The outer joints of the ring and little fingers of a prosthetic hand have no pins. A single flexible part holds two phalanges together, lets them curl round an object and straightens them again.

- Datum: the joint's axis, midway in a 3 mm gap.
- The part goes in from the side, into holes cut to suit it in printed plastic, and must stay in without glue.
- The phalanges are 15.5 mm wide at the narrowest; keep a floor of at least 1 mm at the blind side.
- The shortest phalanx has 18 mm between its two axes and takes one of these at each end. At least 1.8 mm of plastic must remain between the holes where they come closest.
- Bend: up to 90°, with at most 20 N in a tendon whose mean lever is 7.4 mm.
- Squeeze from the tendon: up to 90 N without folding aside.
- 200 a year.

The 18 mm phalanx sets the size. With round keys of 4.6 mm, 10.8 mm apart, in holes of 4.5 mm, the plastic left is 18 − 10.8 − 4.5 = 2.7 mm, or 1.9 mm where the grooves for the keys' beads face each other.

That leaves a free web of 6.5 mm. At 2.5 mm thick and 12 mm wide, in polyurethane of 93 Shore A (26 MPa), it has 62 N mm a radian, so 90 degrees take about 13 N of tendon. It sways at π²EI/L² = 94 N. That just clears the 90 N asked, so I would test this joint first. The outer fibre is strained by 30 per cent at the stop.

The 12 mm width leaves more than 1 mm of floor. Two beads of 0.4 mm round each key snap into grooves, so the key can be only 0.1 mm tight and still stay in. But for the beads the section is the same all through, which suits a plain two-part press mould.

The part in FreeCAD (millimetres):

```python
"""Finger hinge."""

import math
import FreeCAD as App
import Part
from FreeCAD import Vector

FINGER_HINGE = dict(span=10.8, key=4.6, web=2.5, width=12)  # ring and little finger, which wrap
KEY_ROOT = 0.4
BEAD, BEAD_TOP, BEAD_SHARE = 0.4, 0.8, 0.25  # two beads on a key snap into grooves of its keyhole: height, crest, and place as a share of the width


def hinge_outline(hinge):
    """The dumbbell, flat in x and z, at the hinge's low y side."""
    half, key, web = hinge["span"] / 2, hinge["key"] / 2, hinge["web"] / 2
    # The middle of a root fillet, and where it meets the key
    root_z = web + KEY_ROOT
    root_x = half - math.sqrt((key + KEY_ROOT) ** 2 - root_z ** 2)
    share = key / (key + KEY_ROOT)
    key_x, key_z = half + (root_x - half) * share, root_z * share
    # The middle of the fillet's arc
    turn = (math.atan2(-root_z, half - root_x) - math.pi / 2) / 2
    arc_x, arc_z = root_x + KEY_ROOT * math.cos(turn), root_z + KEY_ROOT * math.sin(turn)

    edges = []
    for way in (1, -1):
        def at(x, z):
            return Vector(way * x, -hinge["width"] / 2, way * z)

        edges += [
            Part.LineSegment(at(-root_x, web), at(root_x, web)).toShape(),
            Part.Arc(at(root_x, web), at(arc_x, arc_z), at(key_x, key_z)).toShape(),
            Part.Arc(at(key_x, key_z), at(half + key, 0), at(key_x, -key_z)).toShape(),
            Part.Arc(at(key_x, -key_z), at(arc_x, -arc_z), at(root_x, -web)).toShape(),
        ]
    return Part.Face(Part.Wire(edges))


def beads(hinge, d):
    """The two beads round a key of that diameter, about y."""
    foot, crest = BEAD_TOP / 2 + 2 * BEAD, BEAD_TOP / 2
    points = [(0, -foot), (d / 2 - BEAD, -foot), (d / 2 + BEAD, -crest), (d / 2 + BEAD, crest), (d / 2 - BEAD, foot), (0, foot), (0, -foot)]
    rings = []
    for way in (1, -1):
        middle = way * BEAD_SHARE * hinge["width"]
        profile = Part.Face(Part.makePolygon([Vector(-x, middle + y, 0) for x, y in points]))
        rings.append(profile.revolve(Vector(0, 0, 0), Vector(0, 1, 0), 360))
    return rings


hinge = FINGER_HINGE

part = hinge_outline(hinge).extrude(Vector(0, hinge["width"], 0))
outer = [ring.translated(Vector(hinge["span"] / 2, 0, 0)) for ring in beads(hinge, hinge["key"])]
inner = [ring.rotated(Vector(0, 0, 0), Vector(0, 0, 1), 180) for ring in outer]

result = part.multiFuse(outer + inner).removeSplitter()
Part.show(result)
```
